Window in the side wall of a disc-coating machine, through which operators watch the discs being stacked.

- Datum: the lower front corner of the wall's opening.
- The opening is 730 mm long and 265 mm high, in flat, painted 3 mm steel.
- The outside of the wall is free all round; inside, moving arms come close.
- Filtered air is blown into the machine and must not escape here.
- No load except the pane's own weight and cleaning by hand.
- The hall's temperature may change by 20 K.
- It is never opened: service is done from other sides.
- 80 a year.

A window that is never opened needs no screws, and without them there are no holes to leak or crack. The pane is bonded to the outside of the wall with elastic glazing tape, away from the arms.

It is a plain rectangle of 4 mm acrylic, laser cut to 756 × 291 mm with 3 mm corner radii. That overlaps the opening by 13 mm on every side, about 26,500 mm² in all. The pane weighs 1.05 kg, so the bond carries less than 0.001 N/mm².

Heat matters more. Acrylic grows by about 0.06 mm per metre and kelvin more than steel; over 20 K that is 0.9 mm along the length, or 0.45 mm at each end. Tape 1 mm thick can follow this in shear, where a hard glue would load the pane.

CAD program (build123d, mm):

```python
"""Side pane. x runs to the rear from the machine's front, and y up from the floor: the datum, the opening's lower front corner, is at (300, 1135).
The outer face lies on z = 0; the face at z = 4 goes on the tape."""

from build123d import *

OPENING_Z = 1400
PANE_T, LAP = 4, 13
SILL_Z = 1135
SIDE_WINDOW = (300, 1030)
UP = (0, 0, 1)
LOW = (Align.CENTER, Align.CENTER, Align.MIN)
CUT = Mode.SUBTRACT


def at(points, z):
    return [(x, y, z) for x, y in points]


def pegs(d, length, points, along=UP, mode=Mode.ADD):
    with Locations(*[Plane(p, z_dir=along).location for p in points]):
        Cylinder(d / 2, length, align=LOW, mode=mode)


def holes(d, depth, points, along=UP):
    pegs(d, depth, points, along, CUT)


def outline(points, r=0, z=0):
    face = Face(Wire.make_polygon(at(points, z)))
    return face.fillet_2d(r, face.vertices()) if r else face


def plate(points, t, r=0, z=0, mode=Mode.ADD):
    extrude(outline(points, r, z), t, UP, mode=mode)


def oblong(x0, x1, y0, y1):
    return [(x0, y0), (x1, y0), (x1, y1), (x0, y1)]


points = oblong(SIDE_WINDOW[0] - LAP, SIDE_WINDOW[1] + LAP, SILL_Z - LAP, OPENING_Z + LAP)
screws = ()

with BuildPart() as part:
    plate(points, PANE_T, 3)
    if screws:
        holes(8, PANE_T, at(screws, 0))  # only for panes that are screwed on; this one has no holes

result = part.part
```
